A technician in the aisle should see at a glance that a power module is running. This is its green status lamp; 30,000 are needed a year.

- It is soldered on a circuit board that ends 1 mm behind a steel front plate, 1.2 mm thick.
- The plate has a 3.6 mm hole, centred 3 mm above the board.
- A plastic box lies 5.75 mm above the board.
- More lamps stand at 5.5 mm pitch beside it.
- Over the hole, a latch's tab, 5 mm wide, stands 12 mm out of the plate. Its underside is 4.35 mm above the hole's centre.
- The light must leave through the hole, straight toward the aisle, and no part of the lamp should stand out of the plate.

The board lies at right angles to the plate, so the lamp has to look along the board. I buy a 3 mm green LED in a right-angle holder. The holder sets the height of 3 mm, and no lead has to be bent by hand.

The holder is 4.6 mm wide, which leaves 0.9 mm to the next lamp, and 5.3 mm high, so it passes under the box with 0.45 mm to spare. Its front stays 1.5 mm behind the plate.

The lens reaches through the hole and ends level with the plate's outside, so it can be seen at a slant too, from the sides and from below, and needs no light pipe. From above, the latch's tab hides the middle of the lens beyond about 20° (4.35 mm up in 12 mm), and a technician whose eye is higher must look from one side. With 0.3 mm of play all round, it enters the hole when the plate slides on. Two leads, 2.54 mm apart, go into the board.

CAD program (CadQuery, mm):

```python
"""Green LED."""

import cadquery as cq

L = 375
FIT = 0.1
PLATE_T = 1.2
FACE_Y = L + PLATE_T
LAMP_Y = 370.5
LAMP_D = 3
LAMP_H = 3
LEAD_L = 2.8

lamp = cq.Workplane("XZ", origin=(0, 0, LAMP_H)).circle(LAMP_D / 2).extrude(-(FACE_Y - LAMP_Y))
leads = cq.Workplane("XY").pushPoints([(-1.27, 0), (1.27, 0)]).circle(0.6 / 2).extrude(-LEAD_L)

led = (
    cq.Workplane("XY")
    .box(4.6, 6, LAMP_H + 2.3, centered=(True, True, False))
    .union(lamp)
    .faces(">Y").edges().fillet(LAMP_D / 2 - FIT)
    .union(leads)
)

result = led
```
